We need something to carry heat from a motor speed controller into the aluminium tube around it. The controller's underside is 66 × 23 mm. It stands on two round feet, 6 mm across and 46 mm apart on its centre line, the first 10 mm from one end. They hold it 0.85 mm above a flat land in the tube, 14 mm wide with slightly rounded edges, that runs the full length. Screws pull the feet down hard on the land, so the gap is fixed. About 20 W must cross in hover. The controller is slid in from the tube's end with this part already on it. The space is dry and shakes with the rotors. 60,000 a year.

The gap is set by the feet, so the pad only has to fill it and stay pressed. I take 1 mm silicone sheet, which the screws squeeze to 0.85 mm. That 15% takes up unevenness without bending the controller.

The land sets the width: 13 mm on its 14. The length is 60 mm, 7 mm past each foot's centre, and stays within the controller. Two 6.2 mm holes clear the feet, so they still meet metal, and also keep the pad in place as it slides in.

About 720 mm² remains. With a common 3 W/(m K) grade, 20 W through 0.85 mm costs some 8 K. A steel-rule die cuts outline and holes together. The corners have a 1 mm radius.

The part in build123d (millimetres):

```python
"""Thermal pad, drawn before it is squeezed. x runs along the tube, with the controller's near end at x = 100; the land is z = 0."""

from build123d import *

ESC_SCREWS = (110, 156)
ESC_BOSS = 6
CUT = Mode.SUBTRACT


def shape(points, plane=Plane.XY, radius=0):
    """A closed outline on a plane. A point's third number is its own corner radius."""
    turn = sum(a[0] * b[1] - b[0] * a[1] for a, b in zip(points, [*points[1:], points[0]]))
    with BuildSketch(plane) as sketch:
        Polygon(*[p[:2] for p in (points if turn > 0 else points[::-1])], align=None)
        for p in points:
            if r := (p[2] if len(p) > 2 else radius):
                fillet(sketch.vertices().sort_by_distance((p[0], p[1], 0))[0], r)
    return sketch.sketch


def block(x0, x1, y0, y1, plane=Plane.XY, radius=0):
    return shape([(x0, y0), (x1, y0), (x1, y1), (x0, y1)], plane, radius)


with BuildPart() as pad:
    extrude(block(ESC_SCREWS[0] - 7, ESC_SCREWS[1] + 7, -6.5, 6.5, radius=1), 1)
    with Locations(*[(x, 0) for x in ESC_SCREWS]):
        Cylinder(ESC_BOSS / 2 + 0.1, 5, mode=CUT)

result = pad.part
```
